Two drilling booms stand side by side on a slide, each on a post that turns about an upright pin. One part must hold the upper ends of both pins.

- Pins: 70 mm in diameter, 310 mm either side of the centre line.
- Support: the flat top of a cross wall 20 mm thick and 780 mm long, its middle 170 mm behind the pins. Two ribs, also 20 mm thick, run back from it for 120 mm, 240 mm either side of the centre line.
- Each post swings from 1.6° inward to 40° outward. Its cheeks, 180 mm apart inside, reach 25 mm behind the pin at this level. Outer plates, 230 mm apart inside, reach 68 mm behind it.
- Height free inside the posts: 65 mm, starting 20 mm below the support's top. Round each pin, the post's boss and its washer, 110 mm in diameter, fill this up to 0.5 mm below the support's top.
- Load: about 300 kN on a pin, horizontally, in the direction in which its boom points.
- 40 a year.

The part has to reach into each post from behind while the post turns about it. I make it one flat plate: a bar 155 × 800 mm on the wall and ribs, with a round-ended arm to each pin.

The arms splay inward by 19°, the middle of the swing. The post then turns about 21° either way from its arm. At 140 mm width, the arm still clears the cheeks by about 5 mm at both ends.

The plate is 30 mm S355, flame-cut. With the boom in line, the section beside the pin carries 300 kN on 70 × 30 mm, or 143 MPa. At the ends of the swing the load also bends the arm. About 108 kN across it, 164 mm from the bar, gives 180 MPa, and the pull adds 67.

These 247 MPa act just where the arms meet the bar. A sharp corner there would more than double that, past the 345 MPa at which the plate yields, and repeated drilling could crack it. So each of the four corners has a radius: 60 mm on the inner side of each arm and 35 mm on the outer side. The posts leave room for both: at full outward swing, an outer plate still clears the 35 mm radius by about 9 mm. Inside, the peak is then about 1.2 × 180 + 1.4 × 67, or 310 MPa. The outer corner lies only 140 mm from the pin along the arm, where the bending is 154 MPa, and 1.4 × 154 + 1.7 × 67 gives about 330 MPa. A radius of 20 mm would leave over 400 MPa.

The pin holes are bored in line with those in the slide's base after welding, since each pin passes through both.

CAD program (CadQuery, mm):

```python
"""Slide yoke. The front is -x, and x = 0 lies 420 mm ahead of the pins; y = 0 is the centre line, and z = 0 the middle of the plate's thickness, 15 mm above the support's top."""

import math
import cadquery as cq


def polar(r, angle, centre=(0, 0)):
    return centre[0] + r * math.cos(math.radians(angle)), centre[1] + r * math.sin(math.radians(angle))


BOTH = (-1, 1)
KING_PIN = 70
EDGE_BREAK = 0.4  # chamfer on the cut edges that a hand meets
SLIDE_T = 30
SWING_X = 420
SWING_Y = 310
YOKE_SPLAY = 19
SLIDE_YOKE_CORNERS = (575, -400, 730, 400, 20)
YOKE_ROOTS = ((183, 60), (331, 35))  # inner and outer corner between arm and bar: about how far from the centre line, and its radius


# Holds the upper ends of both king pins
x0, y0, x1, y1, r_corner = SLIDE_YOKE_CORNERS
part = (
    cq.Workplane("XY")
    .center((x0 + x1) / 2, (y0 + y1) / 2)
    .rect(x1 - x0, y1 - y0)
    .extrude(SLIDE_T / 2, both=True)
    .edges("|Z")
    .fillet(r_corner)
)
for s in BOTH:
    arm = (
        cq.Workplane("XY")
        .pushPoints([polar(110, -s * YOKE_SPLAY, (SWING_X, s * SWING_Y))])
        .slot2D(220 + 140, 140, -s * YOKE_SPLAY)
        .extrude(SLIDE_T / 2, both=True)
    )
    part = part.union(arm)
for s in BOTH:
    for y, r in YOKE_ROOTS:
        part = part.edges("|Z").edges(cq.selectors.NearestToPointSelector((x0, s * y, 0))).fillet(r)

# The outline is chamfered on both faces, the pin holes stay sharp
part = part.faces("|Z").edges().chamfer(EDGE_BREAK)
part = (
    part.faces(">Z")
    .workplane(origin=(0, 0, 0))
    .pushPoints([(SWING_X, s * SWING_Y) for s in BOTH])
    .hole(KING_PIN)
)

result = part
```
